Six of these hold a 30 kg tube furnace above two frame tubes. Each stands on a tube's 2.5 mm top wall, screwed from below with an M6 × 16 screw. On top lie two sheet-metal flanges, 3 mm together, held by another M6 × 16. The gap between frame and flanges is 141.5 mm. The lower flange is flat only from 12 mm inside the screw's axis, where a bend begins, to 11 mm outside it. When the cabinet is rolled over a threshold, allow half the furnace's weight sideways. The flanges are at about 80 °C. With 25 machines a year, 150 are needed.

Length is what matters here, since all six posts set the furnace level. A solid round bar, faced on the lathe to 141.5 mm, gives two square ends and takes the threads directly, with no welded plates.

I choose 16 mm bright bar in 304. Its 8 mm radius stays on the flat of the flange on both sides and leaves 5 mm of metal round each M6 thread. Sideways, 150 N over six posts is 25 N each. At the foot that makes 25 × 141.5 = 3,540 N mm, or 9 MPa in the drilled section.

The threads are 16 mm deep at both ends; the screws reach 13 to 13.5 mm in, so they clamp before they bottom. A 0.5 mm chamfer takes off the burr, and both ends are alike, so a post cannot be fitted upside down.

CAD program (CadQuery, mm):

```python
"""Furnace post."""

import cadquery as cq

SHEET = 1.5
LINE_Z = 883
BEARER_Z = 740
THREAD_L = 16
PITCH = {3: 0.5, 4: 0.7, 5: 0.8, 6: 1, 8: 1.25, 10: 1.5, 12: 1.75}
TAP_DRILL = {3: 2.5, 4: 3.3, 5: 4.2, 6: 5, 8: 6.8, 12: 10.2}


def pointed_hole(wall):
    """A blind hole with a wall of (radius, depth), which ends in the drill's point."""
    r, end = wall[-1]
    return (
        cq.Workplane("XZ")
        .polyline([(0, 0), *wall, (0, end + 0.6 * r)])
        .close()
        .revolve(360, (0, 0, 0), (0, 1, 0))
    )


def tap(d, depth):
    """Blind thread; the core hole goes two pitches further."""
    core = TAP_DRILL[d] / 2
    return pointed_hole([(d / 2, 0), (d / 2, depth), (core, depth), (core, depth + 2 * PITCH[d])])


FURNACE_POST_D, FURNACE_POST_L = 16, LINE_Z - SHEET - BEARER_Z

thread = tap(6, THREAD_L)

post = (
    cq.Workplane("XY")
    .circle(FURNACE_POST_D / 2)
    .extrude(FURNACE_POST_L)
    .faces("<Z or >Z")
    .edges()
    .chamfer(0.5)
    .cut(thread)
    .cut(thread.mirror("XY", (0, 0, FURNACE_POST_L / 2)))
)

result = post
```
